- Carries a breaker's line current, 16 A, round the short-circuit magnet and then through the leakage sensor to the lower terminal.
- The magnet trips the breaker at an estimated 520 to 570 ampere-turns; this must happen between 48 and 80 A.
- Datum: the magnet's axis, at the inner face of the yoke's rear leg. x runs along the axis into the yoke, y to the breaker's front, z to the neutral pole.
- Yoke: 17.6 mm between its legs, its roof at y = 7. One end joins the rear leg at y = 5.
- Armature tube: 8.12 mm in diameter.
- Partition: mid-plane at z = 8.9, with 3.6 mm openings at (15.5, -5) and (-0.2, -9).
- Sensor ring: x = 2 to 13.3, axis at y = -7.1, z = 17.4, bore 6.8 mm, shared with the neutral wire.
- Insulating sleeve: a separate part of varnished glass braid, 2.6 mm outside and 0.4 mm thick, over the long tail wherever z is above 5.4.
- Terminal: a flat face at x = -4.5, y from -17.7 to -4.7, z within ±6.
- 30,000 a year.

Magnet winding and sensor conductor carry the same current, so a single copper wire forms both and saves a joint between them. It is 1.8 mm thick, or 2.5 mm². Some 0.3 m of it loses 0.0175 × 0.3 / 2.54 × 16² = 0.5 W.

With 7.5 turns, 520 to 570 ampere-turns are reached at 69 to 76 A, inside the 48 to 80 A band; this is still to be tested. The half turn also brings the two ends out on opposite sides: one at the front, against the yoke, the other at the rear, level with the partition's opening.

The turns have an 8.2 mm bore to pass over the tube. At 1.95 mm pitch they lie 0.15 mm apart and fill 16.4 mm of the yoke's 17.6 mm. Enamel insulates them; the ends are stripped.

The long tail crosses the partition, runs through the sensor 2.1 mm off its axis to leave room for the neutral wire, and slopes back by 25° to lie on the terminal's face. Its bends have a 2.5 mm radius.

The model, in build123d:

```python
"""Trip coil. Of enamelled wire, stripped at its ends. One tail lies on the yoke; the other is the line primary: it crosses the partition, passes the ring core and comes back to the lower terminal.
Drawn in the breaker's frame, its axes parallel to the brief's; the brief's datum lies at (-22.8, 35, -8.9). In the names, v is X and h is Y."""

from math import cos, radians, sin, tan
from build123d import *

MODULE = 17.8
POLE = MODULE / 2  # the line pole lies at -Z, the neutral pole at +Z
BAR_WEB = 27.3
CONDUCTOR_D = 1.8
COIL_H, COIL_R, COIL_PITCH, COIL_TURNS, COIL_LEAD = 35, 5, 1.95, 7.5, 4
YOKE_T = 1.2
YOKE_V = (-24, -4)
CORE_AT = (-15.15, 27.9, 8.5)
PRIMARY_Z = CORE_AT[2]
CONDUCTOR_R = 2.5
LEAD_V, LEAD_SLOPE, LEAD_JOG, LEAD_L = -23, 25, 17.5, 25.5


def polar(radius, angle, about=(0, 0)):
    return about[0] + radius * cos(radians(angle)), about[1] + radius * sin(radians(angle))


def bent_line(corners, close=False):
    """Lines through (point, radius) corners, each corner rounded by its own radius."""
    points, stops = [Vector(p) for p, _ in corners], []
    for k, (point, (_, radius)) in enumerate(zip(points, corners)):
        if radius:
            back, on = (points[k - 1] - point).normalized(), (points[(k + 1) % len(points)] - point).normalized()
            half = radians(back.get_angle(on)) / 2
            crown = point + (back + on).normalized() * (radius / sin(half) - radius)
            stops.append([point + back * (radius / tan(half)), crown, point + on * (radius / tan(half))])
        else:
            stops.append([point])
    with BuildLine() as line:
        for stop, following in zip(stops, stops[1:] + stops[:close]):
            if len(stop) == 3:
                ThreePointArc(*stop)
            if (following[0] - stop[-1]).length > 1e-6:
                Line(stop[-1], following[0])
    return line.wire()


def disc(at, diameter):
    with BuildSketch() as sketch:
        with Locations(tuple(at)):
            Circle(diameter / 2)
    return sketch.sketch


def round_wire(path, diameter):
    sweep(Plane(path @ 0, z_dir=path % 0) * disc((0, 0), diameter), path)


def wire_line(points, radius):
    return bent_line([(p, radius if 0 < k < len(points) - 1 else 0) for k, p in enumerate(points)])


COIL_START = YOKE_V[0] + YOKE_T + CONDUCTOR_D / 2
COIL_TAIL = (COIL_START + COIL_TURNS * COIL_PITCH, COIL_H - COIL_R)
FEED_V = CONDUCTOR_D / 2 - BAR_WEB
LEAD_CORNERS = [(LEAD_V, 0), (LEAD_V, LEAD_JOG), (FEED_V, LEAD_JOG + LEAD_V - FEED_V), (FEED_V, LEAD_L)]  # v, and how far down the slope
LINE_PRIMARY_WIRE = [(*COIL_TAIL, -POLE), (*COIL_TAIL, PRIMARY_Z), *[(v, *polar(run, 270 - LEAD_SLOPE, (COIL_TAIL[1], PRIMARY_Z))) for v, run in LEAD_CORNERS]], CONDUCTOR_D, CONDUCTOR_R

tail = wire_line(LINE_PRIMARY_WIRE[0], CONDUCTOR_R)
with BuildLine() as path:
    Line((COIL_START, COIL_H + COIL_R, COIL_LEAD - POLE), (COIL_START, COIL_H + COIL_R, -POLE))
    half_turn = Helix(COIL_PITCH, COIL_PITCH / 2, COIL_R, lefthand=True, mode=Mode.PRIVATE)
    for k in range(round(2 * COIL_TURNS)):
        add(Plane((COIL_START + k * COIL_PITCH / 2, COIL_H, -POLE), x_dir=(0, (-1) ** k, 0), z_dir=(1, 0, 0)) * half_turn)
    add(tail)
with BuildPart() as piece:
    round_wire(path.wire(), CONDUCTOR_D)

result = piece.part
```
